Keeper plate wanted, 60 a year. It closes a guide channel from below and carries the brass slide that runs in it.

Datum: channel centreline; y = 0 at the slide's pivot when drawn back; the slide moves 6.8 mm towards −y.
- Frame's underside: 26 wide, y −33 to 26, with M3 threads at (8, −27.5) and (±8, 21). Channel 16 wide.
- Slide: 15.9 wide, y −12 to 16. A keel 12 wide, y −6 to 16, its corners rounded to 3.2 mm radius, reaches down past this part.
- A fixed 4 mm pin passes down at (−7, −27.5).
- A pawl swings 2.6 mm below the frame.
- The drive's 27 N acts 11 mm above the pawl's plane, so the slide tries to tip with 0.3 N m.

With only 2.6 mm below the frame, this is a flat plate: 2 mm stainless 304, laser cut to the frame's 26 × 59 mm outline. It leaves 0.6 mm over the pawl, so the three M3 screws are countersunk. Their cones are 1.7 mm deep and just fit the thickness.

The keel sweeps from y = −12.8 to 16. The window is 13 mm wide and runs from −13.3 to 16.5, 0.5 mm clear all round. That leaves a ledge under each side of the slide, 1.45 mm of it in contact, which is narrow but enough: 0.3 N m over the slide's 28 mm length is only about 11 N at an end.

A 4.5 mm hole clears the pin, so the screws alone locate the plate. Tumbling takes the laser's burr off the edges that the brass slides over, and passivating follows.

The model, in FreeCAD:

```python
"""Gib."""

import FreeCAD as App
import Part
from FreeCAD import Vector

CLEAR = {3: 3.4, 4: 4.5, 5: 5.5}
SUNK = 2.24  # head of an ISO 10642 screw, in diameters
INDEX_STROKE = 6.8
FRAME_W = 26
FRAME_FRONT = -33
FRAME_BACK = 26
CHANNEL_R = 3
GIB_T, GIB_GAP, GIB_SCREWS = 2, 0.5, [(8, -27.5), (-8, 21), (8, 21)]  # the gib is the channel's floor
CARRIER_BACK = 16
KEEL_W = 12
KEEL_FRONT = -6
CATCH_X = -7
CATCH_Y = -27.5
CATCH_D = 4


def rounded_plate(width, front, back, radius):
    """A plate centred on x = 0, with its upright edges rounded."""
    plate = Part.makeBox(width, back - front, GIB_T, Vector(-width / 2, front, 0))
    upright = [e for e in plate.Edges if e.BoundBox.ZLength > GIB_T / 2]
    return plate.makeFillet(radius, upright)


def gib_plate():
    """With a window for the carrier's keel."""
    front, back = KEEL_FRONT - INDEX_STROKE - GIB_GAP, CARRIER_BACK + GIB_GAP
    plate = rounded_plate(FRAME_W, FRAME_FRONT, FRAME_BACK, 1)
    return plate.cut(rounded_plate(KEEL_W + 2 * GIB_GAP, front, back, CHANNEL_R))


def countersunk(x, y, d, depth):
    """Cutter for a screw hole with its head at z = 0, going up."""
    head = SUNK * d
    points = [
        Vector(0, 0, 0),
        Vector(head / 2, 0, 0),
        Vector(CLEAR[d] / 2, 0, (head - CLEAR[d]) / 2),
        Vector(CLEAR[d] / 2, 0, depth),
        Vector(0, 0, depth),
        Vector(0, 0, 0),
    ]
    profile = Part.Face(Part.makePolygon(points))
    cutter = profile.revolve(Vector(0, 0, 0), Vector(0, 0, 1), 360)
    return cutter.translated(Vector(x, y, 0))


part = gib_plate()
part = part.cut(Part.makeCylinder(CLEAR[CATCH_D] / 2, GIB_T, Vector(CATCH_X, CATCH_Y, 0)))
for x, y in GIB_SCREWS:
    part = part.cut(countersunk(x, y, 3, GIB_T))

result = part
Part.show(result)
```
